- Carries three planets of a fast planetary stage and turns the next stage's sun with it: 24 N m, up to 2,375 r/min.
- That sun is a separate 15-tooth gear, module 0.6, shift +0.5, on the axis. It comes from the front and may reach 6.8 mm behind the datum, the rear face of the carrier in front.
- The planets are 8 mm wide and begin 6.9 mm behind the datum, on an 11.4 mm orbit 120 degrees apart.
- They turn on needle cages on hardened pins, 6 h5 x 14.
- Ring gear tooth tips on 34.9 mm surround it.
- It has no bearing of its own and floats between planets and sun.
- Needed: 300 a year, for a shop that hobs and broaches.

There are only 6.9 mm between the neighbouring carrier and the planets, so this is a plain disc, 33.5 across and 6.6 thick, turned from 42CrMo4. Overhung pins are enough: each takes 24 / (3 × 0.0114) = 700 N about 4.1 mm from the disc, which bends a 6 mm pin at 700 × 4.1 / 21.2 = 135 MPa.

A sun in one piece with the disc can't be hobbed, because the hob would run into the disc. Instead the bore is broached with 15 inner teeth that take the sun's own teeth. Each carries some 330 N over 6.6 mm, a light load, and the sun can be glued in.

The pin holes are 0.03 under size for a press fit and 5.8 deep. Each ends on a shoulder that sets the pin's height, with a 4 mm hole through it for a punch. Between socket and pin holes 2.9 mm of steel remain.

The model, in CadQuery:

```python
"""First carrier. Its front face is at z = 0, 0.2 mm behind the datum, and z points to the rear, toward the planets."""

import math
import cadquery as cq


class Gear:
    def __init__(self, module, teeth, shift, backlash):
        self.module = module
        self.teeth = teeth
        self.shift = shift
        self.backlash = backlash


def polar(radius, angle):
    return radius * math.cos(math.radians(angle)), radius * math.sin(math.radians(angle))


def tip_d(gear):
    """Diameter of the bore that inner teeth are broached in."""
    return gear.module * (gear.teeth + 2 * gear.shift - 1.8)


HARD_PRESS = 0.03
PLANET, RING = Gear(0.6, 22, 0, 0.03), Gear(0.6, 60, 0, 0.03)
SUN_SOCKET = Gear(0.6, 15, 0.5, 0.05)
ORBIT = RING.module * (RING.teeth - PLANET.teeth) / 2
PLANET_ANGLES = (90, 210, 330)
PIN_D = 6
PUNCH_D = 4
CARRIER_1_D = 33.5
CARRIER_1_L = 6.6
PIN_1_SEAT = 5.8


def gap_flank(gear, count):
    """Points (radius, angle) up one side of a tooth gap; the gap's middle is at angle 0."""
    m, z, shift, backlash = gear.module, gear.teeth, gear.shift, gear.backlash
    pitch, pressure = m * z / 2, math.radians(20)
    base = pitch * math.cos(pressure)
    low = pitch + m * (shift - 0.95)
    high = pitch + m * (shift + 1.25)
    half = (math.pi / 2 + 2 * shift * math.tan(pressure) + backlash / m) / z + math.tan(pressure) - pressure
    radii = [low + (high - low) * (k / (count - 1)) ** 1.5 for k in range(count)]
    return [(r, math.degrees(half - math.tan(a := math.acos(base / r)) + a)) for r in radii]


def tooth_gap(gear, length):
    """The gap of an inner spline that lies on +x."""
    flank = gap_flank(gear, 3)
    left, right = ([polar(r, side * angle) for r, angle in flank] for side in (1, -1))
    return (
        cq.Workplane("XY")
        .moveTo(*right[0])
        .threePointArc(right[1], right[2])
        .lineTo(*left[2])
        .threePointArc(left[1], left[0])
        .lineTo(flank[0][0] - 0.3, 0)
        .close()
        .extrude(length)
    )


piece = (
    cq.Workplane("XY")
    .circle(CARRIER_1_D / 2)
    .circle(tip_d(SUN_SOCKET) / 2)
    .extrude(CARRIER_1_L)
)
piece = piece.faces("<Z").edges(cq.selectors.RadiusNthSelector(-1)).chamfer(0.5)
piece = piece.faces(">Z").edges(cq.selectors.RadiusNthSelector(-1)).chamfer(0.5)
piece = piece.faces("<Z").edges(cq.selectors.RadiusNthSelector(0)).chamfer(0.4)
piece = piece.faces(">Z").edges(cq.selectors.RadiusNthSelector(0)).chamfer(0.3)

# takes the second sun, which a hob can't cut beside the disc
gap = tooth_gap(SUN_SOCKET, CARRIER_1_L)
for k in range(SUN_SOCKET.teeth):
    piece = piece.cut(gap.rotate((0, 0, 0), (0, 0, 1), 360 * k / SUN_SOCKET.teeth))

result = (
    piece.faces(">Z")
    .workplane(origin=(0, 0, 0))
    .pushPoints([polar(ORBIT, angle) for angle in PLANET_ANGLES])
    .cboreHole(PUNCH_D, PIN_D - HARD_PRESS, PIN_1_SEAT)
)
```
